Two of these close the long edges of a brazed aluminium radiator, 10,000 a year, holding three fans on the front and hanging the whole from a chassis panel at the back. Take the plane of the outermost fin crests and the middle of the 363 mm core as datum: beyond the core lie a 22 mm tank at one end and a 14 mm tank at the other, whose walls stop 0.4 mm inside that plane and whose end plates lie 1.5 mm inside it, to be brazed to the rail. Front and back faces are 28 mm apart and each needs six M3 threads, 6 mm inside the plane, at ±52.5, ±67.5 and ±172.5 mm, for screws set at 0.3 N m after the furnace has softened the metal; 2 mm is free outside the plane.

The rail must braze to fins and end plates at two levels and still hold threads when soft. I fold it from 1.52 mm clad 3003 sheet in a progressive die: a channel 28 mm wide with 12 mm flanges, its back running on over both tanks.

Over each tank a panel is sunk 1.5 mm, with 45° walls, to meet the end plate. Reliefs 1.5 mm wide and 3.8 mm deep part the folded flanges from these flat ends.

A torque of 0.3 N m pulls with about 500 N (0.3 / (0.2 x 0.003)). In plain sheet that would put some 47 MPa of shear on the thread. Collars drawn inward lengthen it to 2.8 mm and bring that down to 25 MPa, about a third of the soft metal's shear strength. Pointing inward, they leave the faces flat for fans and panel. The threads are chased after brazing.

The part in CadQuery (millimetres):

```python
"""Side rail. z = 0 is the outer face of its back and z runs inward, so the plane of the fin crests is z = 1.52; x = 0 is the middle of the core."""

import cadquery as cq

SHEET = 1.52
RAD_D = 28
CORE_L = 363
PORT_TANK, RETURN_TANK = 22, 14
RAIL_FLANGE, RELIEF_D = 12, 3.8
RAIL_M, COLLAR_H = 3, 1.3
PANEL_RIM, PANEL_W, PANEL_H = 2, 22, 1.5
PORT_X, RETURN_X = -(CORE_L + PORT_TANK) / 2, (CORE_L + RETURN_TANK) / 2
TANKS = ((PORT_X, PORT_TANK), (RETURN_X, RETURN_TANK))
FANS = 3
FAN = 120
FAN_HOLES = 105
FAN_XS = [FAN * (k - (FANS - 1) / 2) for k in range(FANS)]
SCREW_XS = [x + side * FAN_HOLES / 2 for x in FAN_XS for side in (-1, 1)]
COLLAR_AT = [(x, (FAN - FAN_HOLES) / 2) for x in SCREW_XS]


def channel(length, height, width=RAD_D, t=SHEET):
    """A folded channel of sheet along x, with its back on z = 0."""
    inside = (
        cq.Workplane("XY")
        .box(length, width - 2 * t, height - t, centered=(True, True, False))
        .edges("|X and <Z")
        .fillet(t)
        .translate((0, 0, t))
    )
    return (
        cq.Workplane("XY")
        .box(length, width, height, centered=(True, True, False))
        .edges("|X and <Z")
        .fillet(2 * t)
        .cut(inside)
    )


back = cq.Workplane("XY").rect(CORE_L + 2 * RELIEF_D, RAD_D - 2 * RELIEF_D).extrude(SHEET)
for x, width in TANKS:
    cap = cq.Workplane("XY").rect(width, RAD_D).extrude(SHEET).edges("|Z").fillet(SHEET)
    back = back.union(cap.translate((x, 0, 0)))

rail = channel(FANS * FAN, RAIL_FLANGE).union(back)

for x, width in TANKS:  # sunk panels reach in to the tanks' end plates; their walls slope
    panel = (
        cq.Workplane("XY", origin=(x, 0, 0))
        .rect(width - 2 * PANEL_RIM, PANEL_W)
        .extrude(PANEL_H, taper=45)
    )
    rail = rail.union(panel.translate((0, 0, SHEET))).cut(panel)

for side in (-1, 1):  # tapped collars: fans in front, chassis behind
    collars = (
        cq.Workplane("XZ", origin=(0, side * RAD_D / 2, 0))
        .pushPoints(COLLAR_AT)
        .circle((RAIL_M + SHEET) / 2)
        .extrude(side * (SHEET + COLLAR_H))
    )
    rail = rail.union(collars)

holes = cq.Workplane("XZ").pushPoints(COLLAR_AT).circle(RAIL_M / 2).extrude(RAD_D, both=True)
result = rail.cut(holes)
```
